- Turns with a track's drive sprocket and takes its torque from a chain wheel at one end.
- Datum: the track's middle; distances run along the axle, the chain side positive.
- Bearings: 6005 (25 x 47 x 12 mm), at 50 to 62 on both sides.
- Sprocket hub: aluminium, fills the room between the bearings. Its ends are 42 mm outside; its bore will follow the axle.
- Chain wheel: hardened steel, bore 25 mm with an 8 mm keyway, at 72 to 100. It must be held on endways and come off for service.
- Spacer: a loose steel sleeve, 32 mm outside, at 62 to 72, between the outer bearing's inner ring and the chain wheel.
- Torque: 53 N m lasting, 130 peak, in both directions; 100 rpm.
- Chain pull: up to 3.8 kN at 96. Track pull: up to 2.7 kN at the datum.
- Mud and water outside the bearings.
- 400 a year.

The overhung chain wheel governs. At the outer bearing's middle, 40 mm from the chain, bending reaches 152 N m: 99 MPa in a 25 mm shaft, with 42 MPa of shear. Together that is 123 MPa, well within 42CrMo4, which also stands the reversals.

Between the bearings the axle grows to 30 mm over 100 mm. This gives each bearing a 2.5 mm shoulder and the hub a larger bore, while its 42 mm ends keep some wall over the keyway. A 50 mm key there presses the aluminium with 8,700 / (42 x 3) = 69 MPa. The chain wheel has room only for a 25 mm key, at about 204 MPa, which suits hardened steel but makes it the most heavily pressed joint.

The outer end stops at 99.5 mm, half a millimetre inside the chain wheel's face, so a washer and an M8 screw in the end clamp the wheel and not the shaft. The axle is turned, then its two keyseats are milled 4 mm deep.

CAD program (CadQuery, mm):

```python
"""Sprocket axle, along z with its chain side toward +z. z = 0 is the robot's middle; the track's middle lies at z = 265."""

import cadquery as cq

HEAVY = 10
END_HOLE = 18
TRACK_X = 265
B6005 = (25, 47, 12)
REAR_ARM_IN = 52
REAR_ARM_OUT = REAR_ARM_IN + HEAVY
SPROCKET_BEARING_IN = REAR_ARM_OUT - B6005[2]
SHAFT_D = 25
SHAFT_BODY_D = 30
KEY_W = 8
KEY_H = 7
KEY_DEEP = 4
SEAT_K5 = SHAFT_D + 0.01
CHAIN_WHEEL_X = 337
CHAIN_WHEEL_L = 28
HUB_KEY_L = 50
CHAIN_KEY_L = 25
SHAFT_END_X = CHAIN_WHEEL_X + CHAIN_WHEEL_L - 0.5
SPROCKET_AXLE_BODY = (TRACK_X - SPROCKET_BEARING_IN, TRACK_X + SPROCKET_BEARING_IN)
CHAIN_KEY_X = CHAIN_WHEEL_X + CHAIN_WHEEL_L / 2 - 1


def turned(diameter, z0, z1):
    """A round length of the shaft from z0 to z1, with both rims chamfered."""
    return (
        cq.Workplane("XY", origin=(0, 0, z0))
        .circle(diameter / 2)
        .extrude(z1 - z0)
        .edges("%CIRCLE")
        .chamfer(0.8)
    )


def keyseat(diameter, z, length):
    """The room of a key, from its seat's floor up, on the +y side of a shaft along z."""
    floor = cq.Plane(origin=(0, diameter / 2 - KEY_DEEP, z), xDir=(0, 0, 1), normal=(0, 1, 0))
    return cq.Workplane(floor).slot2D(length, KEY_W).extrude(KEY_H)


start = TRACK_X - REAR_ARM_OUT
body = SPROCKET_AXLE_BODY
key_x = TRACK_X
key_length = HUB_KEY_L
key_d = SHAFT_BODY_D

shaft = (
    turned(SEAT_K5, start, SHAFT_END_X)
    .union(turned(SHAFT_BODY_D, *body))
    .cut(keyseat(key_d, key_x, key_length))
    .cut(keyseat(SHAFT_D, CHAIN_KEY_X, CHAIN_KEY_L))
    .faces(">Z")
    .workplane(origin=(0, 0, SHAFT_END_X))
    .hole(8, END_HOLE)
)

result = shaft
```
